The pull-out baskets of our kitchen trolley have a wire mesh, and this is the wire that runs down the front wall, across the floor and up the back. There are ten full ones in a basket, with three shorter ones beside them, so 600,000 a year of yours.

Measure from the middle of the basket's top edge. That edge is 4 mm round wire, centred at y = ±167. The floor should be about 60 mm down. Seven wires cross beneath it, 47 mm apart, from y = -141 to 141, and need a flat to lie against. The basket carries 5 kg spread over the floor, shared by all thirteen. Empty baskets should nest in the shipping box. Hands reach in, so no end may stand above the top edge.

Its share of the load is 50/13 = 3.8 N, spread over a floor about 300 mm long. In 2.5 mm wire that gives roughly 95 MPa, even with the ends taken as free to turn. The grade is S355, and the wire is straightened from coil, cropped and bent to a U.

The legs lean out by 13 degrees so that baskets nest. They lie against the inside of the top edge, where they are resistance welded and sink in by 0.3 mm. The tips run 1 mm past the weld and are cropped square. Their highest point is 1.9 mm above the edge wire's centre, just under its top at 2 mm, so no end sticks up.

The floor's centre line is 59 mm down. Its two bends have a 5 mm centre-line radius, which leaves the floor straight to about y = ±146, past the outermost crossing wire at 141.

The model, in CadQuery:

```python
"""Cross wire."""

from math import cos, radians, sin, tan
import cadquery as cq

RIM_D, WIRE_D = 4, 2.5  # the rim is the basket's top edge
RIM_Y = 167
SET_DOWN = 0.3  # how far wires sink into each other as they are welded
DEPTH, WIRE_R, WIRE_TIP = 59, 5, 1
CROSS_LEAN = 13


def u_path(reach, height, floor, lean):
    """Corners (across, z) of a mesh wire whose legs lie against the inside of rim wire at +-reach."""
    a, apart = radians(lean), (RIM_D + WIRE_D) / 2 - SET_DOWN
    tip = reach - apart * cos(a) + WIRE_TIP * sin(a)
    top = height + apart * sin(a) + WIRE_TIP * cos(a)
    foot = tip - (top - floor) * tan(a)
    return [(-tip, top), (-foot, floor), (foot, floor), (tip, top)]


CROSS_PATH = u_path(RIM_Y, 0, -DEPTH, CROSS_LEAN)
(tip, top), (foot, floor) = CROSS_PATH[3], CROSS_PATH[2]

# each bend starts and ends this far from its corner
bend = WIRE_R * tan(radians(90 - CROSS_LEAN) / 2)
bend_y = foot + bend * sin(radians(CROSS_LEAN))
bend_z = floor + bend * cos(radians(CROSS_LEAN))

path = (
    cq.Workplane("YZ")
    .moveTo(-tip, top)
    .lineTo(-bend_y, bend_z)
    .tangentArcPoint((-foot + bend, floor), relative=False)
    .lineTo(foot - bend, floor)
    .tangentArcPoint((bend_y, bend_z), relative=False)
    .lineTo(tip, top)
)

wire_end = cq.Plane(origin=(0, -tip, top), xDir=(1, 0, 0), normal=(0, tip - foot, floor - top))
result = cq.Workplane(wire_end).circle(WIRE_D / 2).sweep(path)
```
